- Upper housing of an air brake relay valve. Heights are from the flat body it stands on.
- Holds a piston 81.7 mm across whose crown rests at 43 mm and travels 7 mm down; its 15.9 mm tail reaches 56.5 mm. Both carry O-rings and enter from below.
- A plastic ring follows: 95 mm across at the foot, shoulder at 10.4 mm, pilot 81.9 mm up to 22 mm. Its O-ring, at 12.5 to 15.8 mm, needs an 86 mm bore. The ring mustn't be clamped.
- Four M8 bolts come up on a 74 mm square, ending at 67.4 mm. They hold this part and the ring against 8.1 kN, and at least 18 mm must stand out for the bracket.
- One M16 x 1.5 signal port from the side, 14 mm of thread or more, feeding the room over the piston.
- A 12 x 30 mm nameplate on two 2 mm grooved pins, 24 mm apart.
- 13 bar; -40 to +80 °C; salt spray. 100,000 a year.

The part is a pressure die casting in aluminium A380, with one slide for the signal port; only the feet's undersides, bores, port and holes are machined.

A drum with an 82 mm bore sits under a shallow dome. Its wall is 3.85 mm at the thinnest round the bore, so 13 bar gives 1.3 x 41 / 3.85 = 14 MPa. A hub in the middle holds the tail's 16 mm bore. All seal bores start with 20° ramps, so the O-rings aren't cut on entry.

Four corner feet stand on the body and carry the bolt preload. The land over the ring lies at 10.5 mm, 0.1 mm clear of its shoulder. Each bolt lug is tapped from 10 to 24 mm, 14 mm of thread, and is clear above; its top at 47 mm leaves 20.4 mm of stud.

The signal boss has 17 mm of thread, ending in a cored pocket that drops to the piston. A second pocket cores out the metal under the thread. The nameplate gets a flat pad on top of the boss.

The part in FreeCAD (millimetres):

```python
"""Cover."""

import math

import FreeCAD as App
import Part
from FreeCAD import Vector

STOCK = 0.5  # on cast faces that are machined
DRAFT = 1
CORE_DRAFT = 2
LEAD_H, LEAD_ANGLE = 2, 20  # lead-in for O-rings
GROOVE_W = 3.3
PITCH, TAP_LEAD, RUN_OUT = 1.5, 4.5, 3  # the tap runs past the full thread by its lead
BOLT_SQUARE = 74
BOLT_D = 8
BOLT_CLEAR = 9
BOLT_R = BOLT_SQUARE / math.sqrt(2)
FLANGE_MID, FLANGE_CORNER, FLANGE_ROUND = 47.8, 46.8, 10  # half widths of the bowed square, and its corners
FOOT_H, FOOT_GAP, FLANGE_TOP, SEAM = 10, 46, 17, 0.3
DRUM_R, LUG_W, LUG_L, MOUNT_Z, DOME_Z = 45.3, 17.8, 10, 47, 54
HUB_R, HUB_Z, PAD_W, PAD_R, PAD_H, FIELD_W, FIELD_Y = 12.3, 61.3, 16, 15, 0.7, 13, 1
CONTROL_Z, CONTROL_R, CONTROL_FACE, CONTROL_BACK, SPOT_D = 56, 15, 45.5, 7, 44
CONTROL_D, CONTROL_THREAD, CONTROL_MOUTH = 16, 17, 17  # the signal port takes an M16 x 1.5 fitting, ISO 4039; it is tapped through into its passage
BORE_R, ROOF_Z, ROOF_R, ROOF_T = 41, 43, 38, 4  # piston bore
LAND_R, LAND_Z, SEAL_R = 45.5, 10.5, 43  # seats of the ring and its seal
SEAL_Z = LAND_Z + LEAD_H + GROOVE_W
TAIL_BORE_R, TAIL_BORE_Z, TAIL_LEAD, COLLAR_R = 8, 57, 1.4, 11  # bore for the piston's tail
BOLT_THREAD_Z = 24  # the lugs are tapped from the flange's underside to here
PLATE_W = 12
PLATE_L = 30
PLATE_Y = -24
PLATE_Z = CONTROL_Z + CONTROL_R + 0.5
RIVET_PITCH = 24
RIVET_D = 2
RIVET_HOLE = 4.5
RING_R = 47.5
RIVETS = [(0, PLATE_Y + side * RIVET_PITCH / 2) for side in (-1, 1)]
BOLTS = [(x * BOLT_SQUARE / 2, y * BOLT_SQUARE / 2) for x in (-1, 1) for y in (-1, 1)]
CONTROL = Vector(0, -CONTROL_FACE, CONTROL_Z)


def lean(length, angle=DRAFT):
    return length * math.tan(math.radians(angle))


def lead_in(r, z, length=LEAD_H):
    """The ramp that takes an O-ring from the level z up into a bore."""
    return (r + lean(length, LEAD_ANGLE), z), (r, z + length)


COVER_BORE = [(LAND_R, FOOT_H - STOCK), (LAND_R, LAND_Z), *lead_in(SEAL_R, LAND_Z), (SEAL_R, SEAL_Z), *lead_in(BORE_R, SEAL_Z), (BORE_R, ROOF_Z), (ROOF_R - 1.5, ROOF_Z)]
TAIL_BORE = [*lead_in(TAIL_BORE_R, ROOF_Z + STOCK, TAIL_LEAD), (TAIL_BORE_R, TAIL_BORE_Z)]


def polar(r, angle):
    return r * math.cos(math.radians(angle)), r * math.sin(math.radians(angle))


def arc_points(x, y, r, start, end):
    """Start, middle and end of an arc about (x, y)."""
    turns = [polar(r, a) for a in (start, (start + end) / 2, end)]
    return [(x + dx, y + dy) for dx, dy in turns]


def smooth(arcs, z, inset=0):
    """A closed wire of arcs (x, y, radius, start, end) and the lines between them.

    It runs counter-clockwise, so the arcs that turn clockwise are hollow and grow with the inset.
    """
    bows = []
    for x, y, r, start, end in arcs:
        r += inset if end < start else -inset
        bows.append([Vector(px, py, z) for px, py in arc_points(x, y, r, start, end)])
    edges = []
    for bow, after in zip(bows, bows[1:] + bows[:1]):
        edges.append(Part.Arc(*bow).toShape())
        if (after[0] - bow[2]).Length > 1e-6:
            edges.append(Part.LineSegment(bow[2], after[0]).toShape())
    return Part.Wire(edges)


def prism(arcs, z, height, taper=DRAFT):
    """A drafted prism that stands on the level z, or hangs from it if its height is negative."""
    end = smooth(arcs, z + height, lean(abs(height), taper))
    return Part.makeLoft([smooth(arcs, z), end], True, True)


def block(width, front, back, base, height, taper):
    """A drafted block with sharp edges, from front to back along y."""
    sections = []
    for z, inset in ((base, 0), (base + height, lean(height, taper))):
        x, y1, y2 = width / 2 - inset, front + inset, back - inset
        corners = [(-x, y1), (x, y1), (x, y2), (-x, y2), (-x, y1)]
        sections.append(Part.makePolygon([Vector(px, py, z) for px, py in corners]))
    return Part.makeLoft(sections, True, True)


def turned(points, *arcs):
    """A solid turned about the z axis.

    The points (r, z) give the straight run of its profile; the arcs, of three points each, close it.
    """
    edges = Part.makePolygon([Vector(r, 0, z) for r, z in points]).Edges
    edges += [Part.Arc(*[Vector(r, 0, z) for r, z in arc]).toShape() for arc in arcs]
    return Part.Face(Part.Wire(edges)).revolve(Vector(0, 0, 0), Vector(0, 0, 1), 360)


def rims(part, *points):
    """The round edges of a turned part that pass through points (r, z) of its profile."""
    return [
        e
        for e in part.Edges
        if len(e.Vertexes) == 1
        and any((e.Vertexes[0].Point - Vector(r, 0, z)).Length < 0.01 for r, z in points)
    ]


def roots(part, *members):
    """The edges where the members of a part meet, behind the control port's face."""

    def is_root(edge):
        middle = edge.valueAt(edge.getParameterByLength(edge.Length / 2))
        if middle.y <= -CONTROL_FACE:
            return False
        vertex = Part.Vertex(middle)
        return all(m.distToShape(vertex)[0] < 0.01 for m in members)

    return [e for e in part.Edges if not e.Degenerated and is_root(e)]


def lowest(shape):
    return min(v.Z for v in shape.Vertexes)


def top_of_walls(part, z):
    """The upper edges of the walls that stand on the level z."""
    walls = [f for f in part.Faces if lowest(f) < z + 0.1]
    return [e for f in walls for e in f.Edges if lowest(e) > z + 0.1]


def drum_outline(blend):
    """Section of the drum: a circle with four bolt lugs, blended at their roots."""
    w = LUG_W / 2
    root = DRUM_R + blend
    turn = math.degrees(math.asin((w + blend) / root))  # from the lug's axis to where the blend meets the drum
    outline = []
    for a in (45, 135, 225, 315):
        outline += [
            (*polar(BOLT_R, a), w, a - 90, a + 90),
            (*polar(root, a + turn), blend, a + 270, a + 180 + turn),
            (0, 0, DRUM_R, a + turn, a + 90 - turn),
            (*polar(root, a + 90 - turn), blend, a + 270 - turn, a + 180),
        ]
    return outline


def flange_outline(inset=0):
    """The bowed square: each side, then the corner that follows it."""
    corner, mid, r = FLANGE_CORNER - inset, FLANGE_MID - inset, FLANGE_ROUND - inset
    sag = mid - corner
    bow = (corner**2 + sag**2) / (2 * sag)
    back = bow - mid  # the centre of a side's arc lies this far beyond the axis
    centre = (math.sqrt(2 * (bow - r) ** 2 - back**2) - back) / 2  # x and y of the corner's centre
    turn = math.degrees(math.asin(centre / (bow - r)))
    outline = []
    for a in (0, 90, 180, 270):
        outline += [
            (*polar(-back, a), bow, a - turn, a + turn),
            (*polar(centre * math.sqrt(2), a + 45), r, a + turn, a + 90 - turn),
        ]
    return outline


def foot_outline():
    """The foot in the corner between +x and +y, with rounded ends."""
    side, corner = flange_outline(SEAM)[:2]
    x, _, bow, _, turn = side
    r, ring = 2, RING_R + 0.5
    end = FOOT_GAP / 2 + r
    outer = x + math.sqrt((bow - r) ** 2 - end**2)
    inner = math.sqrt((ring + r) ** 2 - end**2)
    a = math.degrees(math.asin(end / (bow - r)))
    b = math.degrees(math.asin(end / (ring + r)))
    return [
        (outer, end, r, -90, a),
        (x, 0, bow, a, turn),
        corner,
        (0, x, bow, 90 - turn, 90 - a),
        (end, outer, r, 90 - a, 180),
        (end, inner, r, 180, 270 - b),
        (0, 0, ring, 90 - b, b),
        (inner, end, r, 180 + b, 270),
    ]


def rounded_rect(width, length, r, y):
    """A rectangle with rounded corners, centred on (0, y)."""
    dx, dy = width / 2 - r, length / 2 - r
    return [
        (dx, y + dy, r, 0, 90),
        (-dx, y + dy, r, 90, 180),
        (-dx, y - dy, r, 180, 270),
        (dx, y - dy, r, 270, 360),
    ]


def arch(radius, legs):
    """Section of a port boss: round about the origin, with drafted legs toward -z."""
    x, z = radius * math.cos(math.radians(DRAFT)), radius * math.sin(math.radians(DRAFT))
    foot = x + lean(legs + z)
    crown = Part.Arc(Vector(x, 0, z), Vector(0, 0, radius), Vector(-x, 0, z)).toShape()
    sides = Part.makePolygon([Vector(-x, 0, z), Vector(-foot, 0, -legs), Vector(foot, 0, -legs), Vector(x, 0, z)])
    return Part.Face(Part.Wire([crown, *sides.Edges]))


def tapped_port(d, thread, mouth):
    """What is cut away for a port, from its face along -z."""
    r, core, cone, depth = d / 2, (d - PITCH) / 2, (mouth - d) / 2, thread + TAP_LEAD
    return turned([(0, 0), (r + cone, 0), (r, -cone), (r, -depth), (core, -depth), (core, -depth - RUN_OUT), (0, -depth - RUN_OUT), (0, 0)])


def control_boss():
    front, top = -2 * CONTROL_FACE, 2 * DOME_Z
    profile = [
        (front, 0),
        (-CONTROL_BACK + lean(DOME_Z, CORE_DRAFT), 0),
        (-CONTROL_BACK + lean(DOME_Z - top, CORE_DRAFT), top),
        (front, top),
        (front, 0),
    ]
    side = Part.Face(Part.makePolygon([Vector(-DRUM_R, y, z) for y, z in profile]))
    side = side.extrude(Vector(2 * DRUM_R, 0, 0))
    legs = CONTROL_Z - (FOOT_H + FLANGE_TOP) / 2
    boss = arch(CONTROL_R, legs).translated(Vector(0, -CONTROL_FACE - STOCK, CONTROL_Z))
    boss = boss.extrude(Vector(0, CONTROL_FACE + STOCK, 0)).common(side)
    back = max(boss.Faces, key=lambda f: f.CenterOfMass.y)
    boss = boss.makeFillet(3, [e for e in back.Edges if e.CenterOfMass.z > FLANGE_TOP])

    hub_h = HUB_Z - MOUNT_Z
    hub = Part.makeCone(HUB_R, HUB_R - lean(hub_h, CORE_DRAFT), hub_h, Vector(0, 0, MOUNT_Z))
    hub = hub.makeFillet(2.5, [e for e in hub.Edges if lowest(e) > HUB_Z - 0.1])
    return boss.fuse(hub)


def pocket(width, front, back, top, corner):
    """A cored pocket that rises from the cover's bore into the control boss"""
    base = ROOF_Z - ROOF_T
    core = block(width, front, back, base, top - base, CORE_DRAFT)
    return core.makeFillet(corner, [e for e in core.Edges if e.CenterOfMass.z > base + 0.1])


def dome_blend(dome, foot, corner, r, side):
    """The arc that rounds the corner between a dome and the wall that rises to it from its foot.

    The room lies to the left of the wall if side is 1, to its right if side is -1.
    """
    circle = Part.Circle(*[Vector(x, 0, z) for x, z in dome])
    start = Vector(foot[0], 0, foot[1])
    along = (Vector(corner[0], 0, corner[1]) - start).normalize()
    inward = Vector(-along.z * side, 0, along.x * side)
    start = start + inward * r
    p = start - circle.Center
    rise = math.sqrt((circle.Radius - r) ** 2 - p.dot(p) + p.dot(along) ** 2) - p.dot(along)
    centre = start + along * rise
    outward = (centre - circle.Center).normalize()
    middle = (outward - inward).normalize()
    points = [centre + v * r for v in (inward * -1, middle, outward)]
    return [(v.x, v.z) for v in points]


def cover_room():
    """The cored inside of the cover"""
    wall, seat, tail = BORE_R - STOCK + 0.1, SEAL_R - STOCK, TAIL_BORE_R - STOCK
    step, roof, collar, ceiling = SEAL_Z - STOCK, ROOF_Z - STOCK, ROOF_Z + STOCK, TAIL_BORE_Z + STOCK
    dome = [(r, DOME_Z - ROOF_T - (DOME_Z - MOUNT_Z) * (r / DRUM_R) ** 2) for r in (COLLAR_R, ROOF_R / 2, ROOF_R - 1)]
    inner = dome_blend(dome, (COLLAR_R - STOCK, collar), dome[0], 1.5, -1)
    outer = dome_blend(dome, (ROOF_R, roof), dome[2], 1.5, 1)
    wall_top = (wall - lean(roof - step), roof)
    tail_top = (tail - lean(ceiling - collar, CORE_DRAFT), ceiling)
    outline = [
        outer[0],
        (ROOF_R, roof),
        wall_top,
        (wall, step),
        (seat - 0.2, step),
        (seat, FOOT_H),
        (0, FOOT_H),
        (0, ceiling),
        tail_top,
        (tail, collar),
        (COLLAR_R - STOCK, collar),
        inner[0],
    ]
    room = turned(outline, inner, [inner[2], dome[1], outer[2]], outer[::-1])
    room = room.makeFillet(0.8, rims(room, wall_top, tail_top))
    room = room.fuse(pocket(22, 8 - CONTROL_FACE, -26, MOUNT_Z + 2.5, 2))  # cores out the metal beside the port
    # wall round the port's thread
    room = room.cut(Part.makeCylinder(CONTROL_D / 2 + 2.5, CONTROL_THREAD + TAP_LEAD, CONTROL, Vector(0, 1, 0)))
    # leads the control air to the piston
    return room.fuse(pocket(19, CONTROL_THREAD - CONTROL_FACE, -COLLAR_R - STOCK, CONTROL_Z + CONTROL_D / 2 + STOCK, 3))


def cover_casting():
    # Drum with four bolt lugs, under a shallow dome
    cover = prism(drum_outline(1.8), FLANGE_TOP, DOME_Z)
    half = math.atan2(DOME_Z - MOUNT_Z, DRUM_R)  # half the angle of the dome's arc
    dome_r = DRUM_R / math.sin(2 * half)
    dome_c = DOME_Z - dome_r
    blend = 10
    blend_z = MOUNT_Z + blend
    blend_x = math.sqrt((dome_r + blend) ** 2 - (blend_z - dome_c) ** 2)
    turn = math.degrees(math.atan2(blend_z - dome_c, blend_x))
    crown = turned(
        [(blend_x, MOUNT_Z), (BOLT_SQUARE, MOUNT_Z), (BOLT_SQUARE, 0), (0, 0), (0, DOME_Z)],
        [(0, DOME_Z), *arc_points(0, dome_c, dome_r, 90, turn)[1:]],
        arc_points(blend_x, blend_z, blend, 180 + turn, 270),
    )
    cover = cover.common(crown)
    cover = cover.makeFillet(2, top_of_walls(cover, FLANGE_TOP))

    # Flange, blended into the walls
    cover = cover.fuse(
        Part.makeBox(2 * BOLT_SQUARE, 2 * BOLT_SQUARE, FLANGE_TOP - FOOT_H, Vector(-BOLT_SQUARE, -BOLT_SQUARE, FOOT_H))
    )
    foot_edges = []
    for edge in cover.Edges:
        c = edge.CenterOfMass
        if abs(c.z - FLANGE_TOP) < 0.1 and max(abs(c.x), abs(c.y)) < 60:
            foot_edges.append(edge)
    cover = cover.makeFillet(1.5, foot_edges)
    cover = cover.common(prism(flange_outline(), FOOT_H, DOME_Z))
    cover = cover.makeFillet(1.2, top_of_walls(cover, FOOT_H))

    # Control boss and hub, with pads for the nameplate and the maker's mark
    boss = control_boss()
    joined = cover.fuse(boss)
    cover = joined.makeFillet(1.2, roots(joined, cover, boss))
    plate_h, plate_taper = 4, 10
    spread = lean(plate_h, plate_taper)
    plate = rounded_rect(PLATE_W - 1 + 2 * spread, PLATE_L - 1 + 2 * spread, 1 + spread, PLATE_Y)
    cover = cover.fuse(prism(plate, PLATE_Z - plate_h, plate_h, plate_taper))
    pad_y = -CONTROL_BACK - 1
    pad = Part.makeCone(PAD_R, PAD_R - lean(PAD_H, 15), PAD_H, Vector(0, pad_y, HUB_Z))
    cover = cover.fuse(pad.common(block(PAD_W, pad_y, PAD_R, HUB_Z, PAD_H, 15)))
    field_l = FIELD_Y + CONTROL_BACK - 1.5
    field = rounded_rect(FIELD_W, field_l, 1.5, FIELD_Y - field_l / 2)  # its sunk field
    cover = cover.cut(prism(field, HUB_Z + PAD_H, -PAD_H, 15))

    # Feet round the spacer ring, set back under the flange by a seam
    notch = BOLT_CLEAR + 0.6 + 2 * lean(FOOT_H)
    slot = [  # notches for the bolts
        (*polar(BOLT_R, 45), notch / 2, -45, 135),
        (*polar(BOLT_R - LUG_L, 45), notch / 2, 135, 315),
    ]
    foot = prism(foot_outline(), FOOT_H, -FOOT_H).cut(prism(slot, 0, FOOT_H))
    cover = cover.fuse([foot.rotated(Vector(0, 0, 0), Vector(0, 0, 1), a) for a in (0, 90, 180, 270)])

    # Cored inside and holes
    cover = cover.cut(cover_room())
    return cover.cut(
        [Part.makeCone(4.15, 4.6, MOUNT_Z - BOLT_THREAD_Z, Vector(x, y, BOLT_THREAD_Z)) for x, y in BOLTS]
    )


cover = cover_casting()
cover = cover.cut(
    turned([(0, FOOT_H - STOCK), *COVER_BORE, *TAIL_BORE, (0, TAIL_BORE_Z), (0, FOOT_H - STOCK)])
)
cover = cover.cut(Part.makeCylinder(SPOT_D / 2, 2 * STOCK, CONTROL, Vector(0, -1, 0)))
cover = cover.cut(
    tapped_port(CONTROL_D, CONTROL_THREAD, CONTROL_MOUTH)
    .rotated(Vector(0, 0, 0), Vector(1, 0, 0), 90)
    .translated(CONTROL)
)
cover = cover.cut([Part.makeCylinder(BOLT_D / 2, BOLT_THREAD_Z, Vector(x, y, 0)) for x, y in BOLTS])
cover = cover.cut(
    [Part.makeCylinder(RIVET_D / 2, RIVET_HOLE, Vector(x, y, PLATE_Z - RIVET_HOLE)) for x, y in RIVETS]
)

result = cover.removeSplitter()
Part.show(result)
```
